Please design the pinion that takes the base motor's torque to the large gear under a robot arm's turret. All heights are from the motor's mounting face.

The motor shaft is 24 mm across and ends at 50 mm, with an M8 thread 20 mm deep in its end. Its key is 8 mm wide and runs from 21 to 46 mm. The large gear has 89 teeth of module 2, and its teeth lie between 44 and 58 mm. The two axes are 115 mm apart.

The pinion turns in a greased bore 62 mm across, which runs from 7 to 61 mm and opens toward the large gear. Anything that holds the pinion must stay in there too. Peak torque is 30 N m, at up to 4,100 rpm and in both directions. We build 1,500 a year, one to an arm.

Centres of 115 mm at module 2 leave 26 teeth: (89 + 26) × 2 / 2 = 115. The tips are 56 mm across, 3 mm clear of the bore all round. The teeth run from 43 to 59 mm, 1 mm past the large gear at each end.

At 30 N m the tooth force is 30 / 0.026 = 1,150 N. Over 14 mm of face that bends the root at about 120 MPa, which suits case-hardened 16MnCr5.

The bore is blind, so an M8 screw draws its floor against the shaft's end. The screw's head sinks into a 17 mm recess, whose floor is at 55 mm. It must be a button head, 4.4 mm high, which ends at 59.4 mm and stays below 61 mm; a cap screw's 8 mm head would reach 63 mm. A slotting tool needs somewhere to finish in a blind bore, so the keyway ends in a groove 32 mm across and 4 mm wide. The 40 mm hub lies below the 47 mm tooth roots and lets the hob run out. The bore is ground after hardening.

The model, in CadQuery:

```python
"""J1 pinion."""

from math import acos, cos, degrees, pi, radians, sin, tan
import cadquery as cq

BACKLASH = 0.06
KEYS = {24: (8, 3.3)}  # bore: width, depth in the hub
CHIP_ROOM, CHIP_LAND = 4, 3  # the groove that a blind keyway runs out into, and the plain bore beyond it

module, teeth, z0, z1, bore = 2, 26, 43, 59, 24
start, floor = 18, 50


def polar(r, angle):
    return r * cos(radians(angle)), r * sin(radians(angle))


def involute(base, r):
    """How far a 20 degree involute has turned at r since its pitch circle, in radians."""
    angle = acos(min(1, base / r))
    return tan(angle) - angle - tan(radians(20)) + radians(20)


def spur_teeth(module, teeth, z0, z1):
    """A 20 degree involute wheel with a tooth on +X."""
    pitch = module * teeth / 2
    base, tip, root = pitch * cos(radians(20)), pitch + module, pitch - 1.25 * module

    def half(r):
        return degrees((pi * module / 2 - BACKLASH) / (2 * pitch) - involute(base, r))

    step = 360 / teeth
    wheel = cq.Workplane("XY", origin=(0, 0, z0)).moveTo(*polar(root, half(base) - step))
    for k in range(teeth):
        at = k * step
        wheel = (
            wheel.lineTo(*polar(root, at - half(base)))
            .lineTo(*polar(base, at - half(base)))
            .threePointArc(polar(pitch, at - half(pitch)), polar(tip, at - half(tip)))
            .lineTo(*polar(tip, at + half(tip)))
            .threePointArc(polar(pitch, at + half(pitch)), polar(base, at + half(base)))
            .lineTo(*polar(root, at + half(base)))
        )
    return wheel.close().extrude(z1 - z0)


J1_PINION_WEB = 55

hub = (
    cq.Workplane("XY", origin=(0, 0, start))
    .circle(40 / 2)
    .extrude(z1 - start)
    .faces("<Z")
    .chamfer(0.5)
)

# the shaft's bore with its drill point, and the end screw's hole and counterbore
hub_bore = (
    cq.Workplane("XZ")
    .polyline([
        (0, start),
        (bore / 2 + 0.5, start),
        (bore / 2, start + 0.5),
        (bore / 2, floor),
        (9.5, floor),
        (4.5, 51.82),
        (4.5, J1_PINION_WEB - 0.5),
        (5, J1_PINION_WEB),
        (8.5, J1_PINION_WEB),
        (8.5, z1 - 0.5),
        (9, z1),
        (0, z1),
    ])
    .close()
    .revolve(360, (0, 0), (0, 1))
)

# The groove near the floor of a blind keyed bore
width, depth = KEYS[bore]
chip_room = (
    cq.Workplane("XY", origin=(0, 0, floor - CHIP_LAND - CHIP_ROOM))
    .circle((bore + 2 * depth + 1.4) / 2)
    .extrude(CHIP_ROOM)
)

# The DIN 6885 keyway of a hub, toward +X
keyway = cq.Workplane("XY", origin=(0, 0, start)).box(
    bore / 2 + depth, width, floor - CHIP_LAND - start, centered=(False, True, False)
)

result = (
    spur_teeth(module, teeth, z0, z1)
    .union(hub)
    .cut(hub_bore)
    .cut(chip_room)
    .cut(keyway)
)
```
